We stir raw milk in the vial before drawing it, and need the shaft between motor coupling and paddle. Heights count up from the paddle's lower edge.

The paddle weighs 5 g. Its socket runs from 11 to 17 mm and will be welded to the shaft. The coupling, 10 mm across, grips with one M2.5 set screw in a socket from 146 to 151 mm. Between 134 and 144 mm the shaft passes a splash guard. All three will be bored to your diameter; a pipette 3 mm across stands parallel, 10 mm from the axis. Speed is 1,200 rpm, torque 12 mN m at most. The motor's own shaft is only 2 mm thick. The shaft dips into milk and detergent all day. Make 60 a year.

Torque hardly matters here: 12 mN m puts about 1 MPa into a 4 mm shaft. Whirl decides, because the paddle hangs 135 mm below the coupling.

At 4 mm the stiffness there is 3 x 193,000 x 12.6 / 135³ = 3.0 N/mm. With the paddle's 5 g and a quarter of the shaft's 14 g, the first natural frequency is about 94 Hz, against 20 Hz at 1,200 rpm. The motor's thin shaft lowers this a good deal, so the speed has to be run up on test. The pipette stays 6.5 mm away.

The material is 316 stainless bright bar, which stands milk and detergent and welds to the paddle. Its drawn surface is used as it is; the ends are faced to 140 mm, which fills both sockets, and chamfered 0.3 mm.

The model, in FreeCAD:

```python
"""Stirrer shaft. Z counts up from the bench; the paddle's lower edge, the brief's zero, is at z = 166."""

import FreeCAD as App
import Part
from FreeCAD import Vector

PROBE_Z = 166
COUPLING_Z = 312
SHAFT_D = 4


def revolved(steps):
    """The solid about Z whose diameter follows the steps (d, z)."""
    points = [(0, steps[0][1])] + [(d / 2, z) for d, z in steps] + [(0, steps[-1][1])]
    outline = Part.makePolygon([Vector(r, 0, z) for r, z in points + points[:1]])
    return Part.Face(outline).revolve(Vector(0, 0, 0), Vector(0, 0, 1), 360)


def chamfered(d, z0, z1, c):
    """The steps of a plain round with both ends chamfered."""
    return (d - 2 * c, z0), (d, z0 + c), (d, z1 - c), (d - 2 * c, z1)


PADDLE = (9, 9, 2)

shaft = revolved(chamfered(SHAFT_D, PROBE_Z + PADDLE[1] + 2, COUPLING_Z + 5, 0.3))

result = shaft
Part.show(result)
```
